Shoulder armour for a toy robot closes round a stump on each upper arm. This half sits in front on the right shoulder and, turned round, behind on the left. Datum: shoulder axis at the stump's centre; mm.

1. The stump is 14 front to back and 12 across, its edges bevelled by 1, and ends 31 up. Front and back have a groove 17 up, 2 high and 0.8 deep.
2. The other half meets it in the stump's middle plane, with 2.8 pegs, 2.8 long: 16 inward, 51 up, and 2 outward, 34.6 up.
3. Keep clear of the arm's barrel, 24 across on the axis, and the arm below, 29.6 front to back.
4. A 40 mm wheel turns on the axis from 10.3 outward. The chest ends 26 inward.
5. A child may pull with 67 N. The armour is never taken off.

The quantity is 200,000 a year.

Nobody ever opens this joint, so it needs no screws. The two halves are cemented on bare ABS. Two sockets, 3.0 mm across in 5 mm bosses, take the pegs and line the halves up while the cement sets.

The pull shouldn't hang on the cement alone. A rib inside the half enters the stump's groove by 0.7 mm. The stump's bevels leave about 10 mm of full width, so over both halves a 67 N lift gives 67 / (2 x 10 x 0.7) = 4.8 MPa, far below the 40 MPa or so at which ABS yields. A pull that parts the halves does hang on the cement alone: over some 170 mm² of rim, 67 N is 0.4 MPa on average, which a sound cement joint in ABS bears. A second rib higher up steadies the armour, with 0.2 mm of play round the stump.

Walls are 1.3 mm, as no joint runs in them. The opening below clears the barrel by 1.2 mm at its top and by at least 0.4 mm beside it, and the arm by 0.5 mm on this side. The outer wing starts 21.3 mm up, which leaves the wheel 1.3 mm. The inner edge stops 25.2 mm from the stump's centre, just short of the chest.

Bolt, louvres and pads are moulded into the front, along the mould's pull.

CAD program (CadQuery, mm):

```python
"""Pauldron socketed. In front on the right shoulder, behind on the left.

The origin is on the shoulder axis in the robot's middle; the brief's datum, the stump's centre, lies at x = -66. Front is -y, up is z.
"""

import math
import cadquery as cq

FRONT = cq.Plane.named("XZ")
SIDE = cq.Plane.named("YZ")
COVER = 1.3
DRAFT = math.tan(math.radians(1))
LINE, LINE_DEPTH, PLAY, FAR = 0.9, 0.4, 0.2, 70
BOSS_D, PEG_D = 5, 2.8
ARM_X = 66
BARREL_R = 12
STUMP, STUMP_STEPS, STUMP_GROOVE = [(7, 3), (7, 31)], [(5, 0), (6, 1)], 17
PAULDRON_SIDE = [(0, -9), (-17.2, -9), (-20.6, 17), (-20.4, 25), (-10, 58), (-6, 64), (0, 64)]
TOWER = [(40.8, 46), (46, 8), (50, -4), (54, -8), (61, -7), (70, 20), (66, 43), (54, 60), (45, 61), (40.8, 55)]
TOWER_STEPS = [(10, 0), (22, (3.5, 1.5, 0.8, 0, 0, 0, 0, 0, 3.6, 4))]
WING, WING_STEPS = [(52, 21.3), (87, 21.3), (88.5, 25), (76, 41), (52, 43.5)], [(5, 0), (22, (0, 5, 4, 3, 0))]
SKIRT, SKIRT_STEPS = [(56, 1), (73.4, 2), (75.4, 15), (75.7, 28), (56, 28)], [(22, 0)]
PAULDRON_BOLT, PAULDRON_PAD = (55.5, 31, 7.2, 25), [(48, 45), (51.5, 42.5), (56, 44.5), (54, 54), (51, 57), (46.5, 55.5)]
PAULDRON_TAB = [(50.5, -3.4), (54.4, -7), (60, -6.2), (61.5, 3), (59, 9), (61, 17), (57, 22), (50, 20), (53.5, 10), (49.5, 5)]
PAULDRON_LINES = [[(57, -5.5), (57.6, 3.5), (55.6, 9.5), (57.6, 16), (54.5, 20)], [(64, 32), (73, 32), (76, 28)]]
LOUVRE, LOUVRE_BARS = [(63, 2.2), (72.4, 3), (74.4, 15), (74.6, 19.6), (68, 19)], (5.6, 9, 12.4, 15.8)
PAULDRON_INSET = [(46.4, 19.5), (48.8, 17), (49.2, 9.5), (48.2, 7)]
PAULDRON_PEGS = [(50, 51), (68, 34.6)]


def both(half):
    """A symmetric outline from its right half."""
    return half + [(-u, v) for u, v in reversed(half) if u]


def moved(points, du, dv=0):
    return [(u + du, v + dv) for u, v in points]


def oblong(u0, u1, v0, v1):
    return [(u0, v0), (u1, v0), (u1, v1), (u0, v1)]


def hexagon(at, r):
    return [(at[0] + r * math.sin(k * math.pi / 3), at[1] + r * math.cos(k * math.pi / 3)) for k in range(6)]


def inset(points, by):
    """The outline with its edges moved inward, all alike or edge by edge."""
    edges = list(zip(points, points[1:] + points[:1]))
    turn = math.copysign(1, sum(p[0] * q[1] - q[0] * p[1] for p, q in edges))
    lines = []
    for (p, q), d in zip(edges, by if isinstance(by, tuple) else [by] * len(edges)):
        a, b = turn * (p[1] - q[1]) / math.dist(p, q), turn * (q[0] - p[0]) / math.dist(p, q)
        lines.append((a, b, a * p[0] + b * p[1] + d))
    return [((c * e - b * f) / (a * e - b * d), (a * f - c * d) / (a * e - b * d)) for (a, b, c), (d, e, f) in zip(lines[-1:] + lines, lines)]


def stroke(points, width=LINE):
    """The outline of a line of that width."""
    ways = [(cq.Vector(q) - cq.Vector(p)).normalized() for p, q in zip(points, points[1:])]
    sides = [(a + b).cross(cq.Vector(0, 0, 1)) * (width / 2 / (1 + a.dot(b))) for a, b in zip(ways[:1] + ways, ways + ways[-1:])]
    return [(u + s.x, v + s.y) for (u, v), s in zip(points, sides)] + [(u - s.x, v - s.y) for (u, v), s in zip(points, sides)][::-1]


def tiers(plane, rows):
    """A flat-faced loft through (height, outline) rows."""
    rings = [[plane.toWorldCoords((u, v, h)) for u, v in points] for h, points in rows]
    walls = [[a[k - 1], a[k], b[k], b[k - 1]] for a, b in zip(rings, rings[1:]) for k in range(len(a))]
    faces = [cq.Face.makeFromWires(cq.Wire.makePolygon(corners, close=True)) for corners in (rings[0], *walls, rings[-1])]
    return cq.Workplane(obj=cq.Solid.makeSolid(cq.Shell.makeShell(faces)).fix())


def prism(plane, points, start, end, draft=0.0):
    return tiers(plane, [(start, points), (end, inset(points, abs(end - start) * draft))])


def mound(plane, points, steps, wall=0.0):
    """A bevelled body that stands on the plane; with wall, the room inside it."""
    rows = [(0, (wall,) * len(points))]
    for k, (high, by) in enumerate(steps, 1):
        (low, before), last = rows[-1], k == len(steps)
        high, more = high - (wall if last else wall / 2), wall / 2 if last else wall
        rows.append((high, tuple(max(b + more, a + (high - low) * DRAFT) for a, b in zip(before, by if isinstance(by, tuple) else [by] * len(points)))))
    return tiers(plane, [(h, inset(points, by)) for h, by in rows]).clean()


def section(plane, at):
    """The workplane for (radius, height) profiles about the plane's normal through at."""
    return cq.Workplane(cq.Plane(origin=plane.toWorldCoords(at), xDir=plane.yDir, normal=plane.xDir))


def turned(plane, at, profile):
    """A (radius, height) profile revolved about the plane's normal through at."""
    return section(plane, at).polyline(profile).close().revolve(360, (0, 0), (0, 1))


def pin(plane, at, d, start, end, draft=DRAFT):
    """A round pin, d across at its start, that narrows toward its end; a negative draft widens it."""
    return turned(plane, at, [(0, start), (d / 2, start), (d / 2 - abs(end - start) * draft, end), (0, end)])


def tube(plane, at, bore, d, start, end):
    """A boss that is d across at its free start and thickens toward its root."""
    grow = abs(end - start) * DRAFT
    return turned(plane, at, [(bore / 2, start), (d / 2, start), (d / 2 + grow, end), (bore / 2 - 0.6 * grow, end)])


def joined(first, *others):
    for other in others:
        first = first.union(other)
    return first


def raised(skin, plane, outlines, height, start):
    """Pads that follow the skin."""
    pads = joined(*(prism(plane, points, start, FAR) for points in outlines))
    return pads.intersect(skin.translate(plane.zDir * height))


def sunk(skin, plane, outlines, depth, start):
    """Cutters for lines and panels that follow the skin."""
    cutters = joined(*(prism(plane, points, start, FAR) for points in outlines))
    return cutters.cut(skin.translate(plane.zDir * -depth))


def dome(plane, at, r, start, rim, top):
    """A stud with a spherical crown."""
    half = math.atan2(top - rim, r)
    ball = r / math.sin(2 * half)
    return (
        section(plane, at)
        .moveTo(0, start)
        .lineTo(r, start)
        .lineTo(r, rim)
        .threePointArc((ball * math.sin(half), top - ball * (1 - math.cos(half))), (0, top))
        .close()
        .revolve(360, (0, 0), (0, 1))
    )


def false_bolt(plane, at, r, start, end):
    """A hexagon head with a domed middle."""
    head = tiers(plane, [(start, hexagon(at, r)), (end - 0.6, hexagon(at, r - 0.2)), (end, hexagon(at, r - 0.9))])
    return head.union(dome(plane, at, r / 2, end - 0.5, end + 0.1, end + 0.8))


def pauldron_half():
    """The left front half, with sockets."""
    def body(wall):
        profile = prism(SIDE, inset(moved(PAULDRON_SIDE[:1], 3) + PAULDRON_SIDE[1:-1] + moved(PAULDRON_SIDE[-1:], 3), wall), 30, 100)
        mounds = (mound(FRONT, points, steps, wall) for points, steps in ((TOWER, TOWER_STEPS), (WING, WING_STEPS), (SKIRT, SKIRT_STEPS)))
        return joined(*mounds).intersect(profile)

    x, z, r, high = PAULDRON_BOLT
    plain = body(0)
    bars = [oblong(62.6, 76, v - LINE / 2, v + LINE / 2) for v in LOUVRE_BARS]
    skin = (
        plain
        .union(raised(plain, FRONT, [PAULDRON_PAD], 2.2, 8))
        .union(raised(plain, FRONT, [PAULDRON_TAB, LOUVRE, PAULDRON_INSET], 0.7, 14))
        .cut(sunk(plain, FRONT, [stroke(PAULDRON_LINES[0]), *bars], -0.1, 14))
        .cut(sunk(plain, FRONT, [stroke(PAULDRON_LINES[1])], LINE_DEPTH, 10))
        .union(tiers(FRONT, [(15, hexagon((x, z), r + 1)), (high - 1, hexagon((x, z), r - 2.2))]))
        .union(false_bolt(FRONT, (x, z), r - 2.3, high - 2, high - 0.2))
    )

    stump_x, stump_y = STUMP_STEPS[-1][0] + PLAY, STUMP[0][0] + PLAY
    ribs = [prism(FRONT, oblong(30, 100, v - 0.75, v + 0.75), -1, 25, -0.01) for v in (STUMP_GROOVE, STUMP[1][1] - 3)]
    posts = [tube(FRONT, at, PEG_D + PLAY, BOSS_D, -1, 25) for at in PAULDRON_PEGS]
    hollow = body(COVER).union(pin(FRONT, (x, z), 8, 14, high - 2.5, 0.2))
    for inside in ribs + posts:
        hollow = hollow.cut(inside)

    return (
        skin
        .cut(hollow)
        .cut(prism(SIDE, both([(15.3, -12), (15.3, 0), (10, 9.5), (0, BARREL_R + 1.2)]), 30, 100))
        .cut(prism(FRONT, oblong(ARM_X - stump_x, ARM_X + stump_x, 8, STUMP_GROOVE + 2), 0, 6.3, 0.01))
        .cut(prism(FRONT, oblong(ARM_X - stump_x, ARM_X + stump_x, 8, STUMP_GROOVE - 1.2), 0, stump_y, 0.01))
        .cut(prism(FRONT, oblong(ARM_X - stump_x, ARM_X + stump_x, STUMP_GROOVE + 2, STUMP[1][1] + 1), 0, stump_y, 0.01))
    )


piece = pauldron_half()

result = piece.mirror("YZ")
```
